Users pull a wet cassette out of a bench instrument by this panel, with gloved fingers and up to 25 N. Measured from a point under the cassette's middle, with y to the rear and z up, it mounts on a wall at y = -96.5 by two M3 screws from inside at x = ±50, z 32, where the wall has sockets 8.1 mm across and 0.9 mm deep. It must finish flush with a housing whose face, bowed to a radius of 1,100 mm, stands at y = -114.9 at z 0 and at y = -117.9 at z 47, in an opening 164.4 mm wide that leaves it z -0.7 to 47.7. The whole housing must meet UL 94 V-0; 3,000 panels a year.

The panel has to look like part of the housing and still give fingers a hold, without a handle that sticks out. I mould it in PC-ABS V0 with a 2.5 mm skin.

It is 162.4 mm wide, which leaves 1 mm each side, and 46.2 mm high. The upper 31 mm is flush with the housing. Below that the face steps back 11.3 mm. Fingers enter this recess and hook up into the hollow grip through a slot 130 mm wide and about 9 mm deep. The two mould halves meet in the slot, so it needs no slide.

Two bosses, 8 mm at the tip, sit in the wall's sockets and take the sideways load off the screws. They are cored for heat-set M3 inserts, because the panel is pulled at every use. Ribs near both ends bear on the wall and keep the panel from rocking.

The part in build123d (millimetres):

```python
"""Drawer front."""

from functools import cache
from math import hypot, radians, tan
from build123d import *

DRAFT = 1
LEAST_DRAFT = 0.6
BASE_Z = 31
BOW = 1100
FOOT = (BASE_Z, 0, 110, -142, 143, 35)
SEAM = (172, tan(radians(7)), 119, -150, 153.5, 43)
BAY_PITCH = 49.2
SETBACK = 3.3
BAYS = [Vector(0, -28 - k * SETBACK, 45.5 + k * BAY_PITCH) for k in (0, 1)]
FRONT_W, FRONT_TOP, FRONT_H, GRIP_H, RECESS, SKIN = 162.4, 47, 46.2, 31, 11.3, 2.5
TRAY_L = 193
FRONT_SCREWS = [(-50, 32), (50, 32)]
SOCKET_Y = TRAY_L / 2 - 0.9


def prism(width, length, z0, z1, radius=0, draft=DRAFT):
    """A drafted block, width x length at z0, that narrows toward z1."""
    with BuildPart() as p:
        with BuildSketch(Plane((0, 0, z0), x_dir=(1, 0, 0), z_dir=(0, 0, z1 - z0))):
            RectangleRounded(width, length, radius) if radius else Rectangle(width, length)
        extrude(amount=abs(z1 - z0), taper=draft)
    return p.part


def peg(d, z0, z1, draft=DRAFT):
    """A drafted boss or core pin that stands on z0 and is d across at its tip, z1."""
    plane, h = Plane((0, 0, z0), x_dir=(1, 0, 0), z_dir=(0, 0, z1 - z0)), abs(z1 - z0)
    return Solid.make_cone(d / 2 + h * tan(radians(draft)), d / 2, h, plane) if draft else Solid.make_cylinder(d / 2, h, plane)


def bore(d, mouth, end):
    """A cored hole that narrows from its mouth, d across at half its depth."""
    return peg(d - abs(end - mouth) * tan(radians(LEAST_DRAFT)), mouth, end, LEAST_DRAFT)


def insert_boss(d, seat, depth, length):
    """A boss with its tip on z = 0, cored for a heat-set insert and on to the wall that it stands on."""
    return peg(d, length, 0) - peg(seat, 0, depth, 0) - bore(seat - 0.8, depth, length)


def section(row, inset=0, lift=0):
    """A housing outline: bowed front, straight sides and rear, round corners."""
    z, slope, half, front, rear, corner = row
    half, front, rear, k = half - inset, front + inset, rear - inset, hypot(1, slope)
    ends = front + half**2 / (2 * BOW)
    with BuildSketch(Plane((0, 0, z + lift), x_dir=(1, 0, 0), z_dir=(0, -slope, 1))) as s:
        with BuildLine():
            ThreePointArc((-half, ends * k), (0, front * k), (half, ends * k))
            Polyline((half, ends * k), (half, rear * k), (-half, rear * k), (-half, ends * k))
        make_face()
        fillet(s.vertices(), corner - inset)
    return s.sketch.face().outer_wire()


@cache
def hull(inset=0):
    return Solid.make_loft([section(FOOT, inset), section(SEAM, inset)], ruled=True)


def front_hull(inset):
    """The housing's outside, inset, measured from the point under the cassette's middle."""
    return Pos(-BAYS[1]) * hull(inset)


def front_prism(height, inset=0, draft=LEAST_DRAFT):
    """The outline of the drawer front, or of its upper part, run forward from the wall that it mounts on."""
    return Plane.XZ * Pos(0, FRONT_TOP - height / 2) * prism(FRONT_W - 2 * inset, height - 2 * inset, TRAY_L / 2, TRAY_L / 2 + 30, 5 - inset, draft)


def finger_slot():
    return Plane.XZ * Pos(0, FRONT_TOP - GRIP_H + 3) * prism(130, 6.4, TRAY_L / 2, TRAY_L / 2 + 30, draft=LEAST_DRAFT) & front_hull(SKIN)


bosses = [Plane.XZ * Pos(*at, SOCKET_Y) * insert_boss(8, 4, 6, 30) for at in FRONT_SCREWS]
with BuildPart() as room:
    add(front_prism(FRONT_H, SKIN) & front_hull(RECESS + SKIN))
    add((front_prism(GRIP_H, SKIN - 0.1) & front_hull(SKIN)) + finger_slot())
    add(bosses, mode=Mode.SUBTRACT)
    with Locations(*[Plane.XZ * Pos(s * 68, FRONT_TOP / 2, TRAY_L / 2) for s in (-1, 1)]):  # ribs that bear on the wall
        add(prism(1.8, FRONT_TOP + 2, 30, 0, draft=LEAST_DRAFT), mode=Mode.SUBTRACT)
with BuildPart() as p:
    add(front_prism(GRIP_H) & front_hull(0))
    add(front_prism(FRONT_H) & front_hull(RECESS))
    add([boss & front_hull(RECESS) for boss in bosses])
    add(room.part, mode=Mode.SUBTRACT)

result = p.part
```
